Fill the hollow in the right side of a robot's forearm so that the link is smooth to the hand; 300 a year, indoors, with no load but handling. With x from the wrist axis toward the elbow, z up and y out from the link's middle, the side plate's outer face lies at y = 28.5 up to x = 51.6, slopes at 45° to 9.5 at x = 70.6, and slopes out again from x = 164.9; it spans z = -13 to 19.5 and has screw holes at x = 120 and 158, z = 13.5, for 3 mm tapping screws, 12 mm long with 6 mm countersunk heads, which bite in a plastic core from y = 6.5 inward. A cover whose inside lies at y = 28.6 snaps on from above, hides those screws and hooks in with a 1.4 mm barb at z = -1.6 from x = 134 to 175, and a name plate 58 × 16 × 1.6 mm with a half-round rear end sits 1 mm deep at z = 3, from x = 54.

A solid filling would be 19 mm thick for no use, so this PLA print is a shell with 3 mm walls, open toward the plate. It is printed outer face up, with supports in the hollow, where their marks stay hidden.

It runs from x = 53.5 to 179 and ends on the plate's second slope. Its back is cut in flat facets that stay clear of the bend radii. Each screw has a 10 mm boss, and its head sits deep inside on a 3 mm floor, so a 12 mm screw still reaches the core behind the plate. The bore down to that floor is 6.6 mm wide: a 6 mm bore would leave the 6 mm head no play over 16 mm of depth, and printed holes come out tighter still, so the head would jam. The boss keeps a 1.7 mm wall round the bore. A groove takes the cover's barb with 0.2 mm of play, and a recess takes the name plate. The long outer edges have 4 mm chamfers. Three short grip marks are cut near the upper edge.

The part in build123d (millimetres):

```python
"""Forearm panel right."""

import math
from collections import namedtuple
from build123d import *

UPPER_L = 264
M3_CLEAR = 3.4
M3_SINK = 6.72
TAPPER_SINK = 6
HEAD_PLAY = 0.6  # printed bores come out tight, and the head must pass
SHEET = 3
BEND_R = 4
PRINT_GAP = 0.2
WALL = 3
Actuator = namedtuple("Actuator", "name d length")
LARGE, SMALL = Actuator("Large actuator", 57, 56), Actuator("Small actuator", 56, 45)
OUTPUT_PROUD = 1
SPACER_T = 4.5
REAR_T = 6
STANDOFF = OUTPUT_PROUD + SPACER_T  # from an actuator's face to the plate that it drives
UPPER_HALF, FORE_HALF = (LARGE.length + REAR_T) / 2, (SMALL.length + REAR_T) / 2
FORK_HALF = UPPER_HALF + STANDOFF
TRIM_DEPTH = 1
PANEL_CHAMFER = 4
PANEL_FLOOR = 3
COVER_GAP = 0.1
BARB = 1.4
LEDGE = 0.3
FORE_TOP = 19.5
FORE_BOTTOM = -13
FORE_WAIST = 6.5
FORE_BEND = 51
TAIL_BEND = 192.5
FORE_PANEL_X = 53.5
FORE_PANEL_END = 179
FORE_PANEL_SCREWS = [(120, 13.5), (158, 13.5)]
FORE_COVER_EDGE = -4
BADGE_END, BADGE_Z, BADGE_H = 112, 3, 16
DOWN = (Align.CENTER, Align.CENTER, Align.MAX)
Round = namedtuple("Round", "x y r")  # a circle that an outline wraps, anticlockwise


def contour(*nodes):
    """An anticlockwise outline through corners (x, y), rounded corners (x, y, r) and round the circles Round(x, y, r)."""
    spots = [Vector(n[0], n[1]) for n in nodes]
    radii = [n.r if isinstance(n, Round) else 0 for n in nodes]
    runs = []
    for i in range(len(nodes)):
        k = (i + 1) % len(nodes)
        gap = spots[k] - spots[i]
        way = gap.normalized().rotate(Axis.Z, -math.degrees(math.asin((radii[k] - radii[i]) / gap.length)))
        out = Vector(way.Y, -way.X)
        runs.append([spots[i] + out * radii[i], spots[k] + out * radii[k], way])
    arcs = []
    for i, node in enumerate(nodes):
        before, after = runs[i - 1], runs[i]
        if len(node) == 3 and not isinstance(node, Round):
            back = node[2] * math.tan(math.radians(before[2].get_angle(after[2])) / 2)
            before[1], after[0] = before[1] - before[2] * back, after[0] + after[2] * back
        arcs.append(Edge.make_tangent_arc(before[1], before[2], after[0]) if len(node) == 3 else None)
    return Face(Wire([e for arc, run in zip(arcs, runs) for e in (arc, Edge.make_line(run[0], run[1])) if e]))


def mirrored(nodes, axis):
    """Nodes followed by their mirror image across "x" or "y"."""
    return [*nodes, *(Round(*m) if isinstance(n, Round) else m for n in reversed(nodes) for m in [(n[0], -n[1], *n[2:]) if axis == "x" else (-n[0], *n[1:])])]


def upright(face, z0, z1, mode=Mode.ADD):
    extrude(Pos(0, 0, z0) * face, z1 - z0, dir=(0, 0, 1), mode=mode)


def along(face, x0, x1, mode=Mode.ADD):
    """A section (y, z), drawn from x0 to x1."""
    extrude(Plane.YZ.offset(x0) * face, x1 - x0, dir=(1, 0, 0), mode=mode)


def holes(seats, d, depth, start=0):
    """A seat is a place on a face with its z pointing out of the work."""
    with Locations(*[s * Pos(0, 0, -start) for s in seats]):
        Cylinder(d / 2, depth, align=DOWN, mode=Mode.SUBTRACT)


def sunk(seats, depth, head=M3_SINK, above=0):
    """Clearance holes with a 90 degree countersink, and a counterbore above it."""
    holes(seats, M3_CLEAR, depth)
    with Locations(*seats):
        Cone(M3_CLEAR / 2, head / 2, (head - M3_CLEAR) / 2, align=DOWN, mode=Mode.SUBTRACT)
    if above:
        holes(seats, head + HEAD_PLAY, above, -above)


def face_at(origin, out, x=(1, 0, 0)):
    return Location(Plane(origin, x, out))


def left(x, z, half):
    return face_at((x, -half, z), (0, -1, 0))


def joggle(bends, off, slack=0):
    """Corners (x, half width, radius) of a line that lies off outside the middle of a joggled plate."""
    shift, middle = off * math.tan(math.radians(22.5)) + slack, BEND_R + SHEET / 2
    return [(x + way * shift, half + off, middle + turn * off) for (x, half), way, turn in zip(bends, (1, 1, -1, -1), (1, -1, -1, 1))]


def on_left(nodes):
    return [(n[0], -n[1], *n[2:]) for n in nodes]


def edge_line(bends, off, x0, x1, slack=0):
    return [(x0, bends[0][1] + off), *joggle(bends, off, slack), (x1, bends[-1][1] + off)]


FORE_STEP = FORE_HALF - FORE_WAIST
TAIL_HALF = FORK_HALF - SHEET
FORE_BENDS = [(x, half + SHEET / 2) for x, half in ((FORE_BEND, FORE_HALF), (FORE_BEND + FORE_STEP, FORE_WAIST), (TAIL_BEND - TAIL_HALF + FORE_WAIST, FORE_WAIST), (TAIL_BEND, TAIL_HALF))]
FORE_OUT = FORE_HALF + SHEET


def fore_panel_seats(side):
    return [side(x, z, FORE_WAIST + SHEET + PANEL_FLOOR) for x, z in FORE_PANEL_SCREWS]


def panel_section(half, z0, z1, grow=0):
    """A link's section over its panels, with chamfered edges."""
    half, z0, z1, cut, r = half + grow, z0 - grow, z1 + grow, PANEL_CHAMFER + 0.6 * grow, 4 + grow
    return contour(*mirrored([(half - cut, z0), (half, z0 + cut, r), (half, z1 - cut, r), (half - cut, z1)], "y"))


def panel_blank(bends, half, x0, x1, z0, z1, seats):
    """The shell that fills the left plate's joggle."""
    along(panel_section(half, z0, z1), x0, x1)
    start, first, (xa, waist, _), (xb, _, _), last, end = edge_line(bends, SHEET / 2, 0, UPPER_L, 0.5)
    line = [start, first[:2], (xa - 4, waist + 4), (xa + 1.2, waist), (xb - 1.2, waist), (xb + 4, waist + 4), last[:2], end]  # facets clear the bends' radii
    upright(contour((0, -50), (UPPER_L, -50), *on_left(line)[::-1]), z0, z1, Mode.INTERSECT)
    with BuildPart() as hollow:  # open toward the plate, with a boss for each screw
        along(panel_section(half, z0, z1, -WALL), x0 + 4 * WALL, x1 - 4 * WALL)
        holes([s * Pos(0, 0, half) for s in seats], TAPPER_SINK + 4, 2 * half)
    add(hollow.part, mode=Mode.SUBTRACT)


def slot_outline(length, width):
    return contour(Round((width - length) / 2, 0, width / 2), Round((length - width) / 2, 0, width / 2))


def recess(seats, face, depth):
    for seat in seats:
        extrude(seat * face, -depth, mode=Mode.SUBTRACT)


def grip_marks(x, z, half):
    recess([left(x + 3 * k, z, half) * Rot(0, 0, 50) for k in range(3)], slot_outline(3.4, 1.2), 0.6)


Barb = namedtuple("Barb", "start end ledge way")  # way: from the ledge toward the cover's edge
FORE_BARB = Barb(134, 175, FORE_COVER_EDGE + 2.4, -1)


def barb_section(half, barb, gap=0):
    """A square ledge on a chamfered root, with a 35 degree ramp."""
    steps = [(0, LEDGE - BARB - 0.2 - gap), (BARB - LEDGE, -0.2 - gap), (BARB - LEDGE, -gap), (BARB + gap, -gap), (BARB + gap, 0.3 + gap), (0, 2.3 + gap)]
    return contour(*[(depth - half - COVER_GAP, barb.ledge + barb.way * rise) for depth, rise in steps])


def barb_groove(half, barb):
    along(barb_section(half, barb, PRINT_GAP), barb.start - 0.3, barb.end + 0.3, Mode.SUBTRACT)


def badge_outline(gap=0):
    half = BADGE_H / 2 + gap
    return contour((FORE_PANEL_X + 0.5 - 5 * gap, half), (FORE_PANEL_X + 0.5 - 5 * gap, -half), Round(BADGE_END - BADGE_H / 2, 0, half))


def make_forearm_panel_left():
    with BuildPart() as panel:
        panel_blank(FORE_BENDS, FORE_OUT, FORE_PANEL_X, FORE_PANEL_END, FORE_BOTTOM, FORE_TOP, fore_panel_seats(left))
        recess([left(0, BADGE_Z, FORE_OUT)], badge_outline(PRINT_GAP), TRIM_DEPTH)
        grip_marks(90, FORE_TOP - 5.5, FORE_OUT)
        barb_groove(FORE_OUT, FORE_BARB)
        sunk(fore_panel_seats(left), PANEL_FLOOR, TAPPER_SINK, FORE_HALF)
    return panel.part


piece = make_forearm_panel_left()

with BuildPart() as twin:
    add(piece)
    mirror(about=Plane.XZ, mode=Mode.REPLACE)

result = twin.part
```
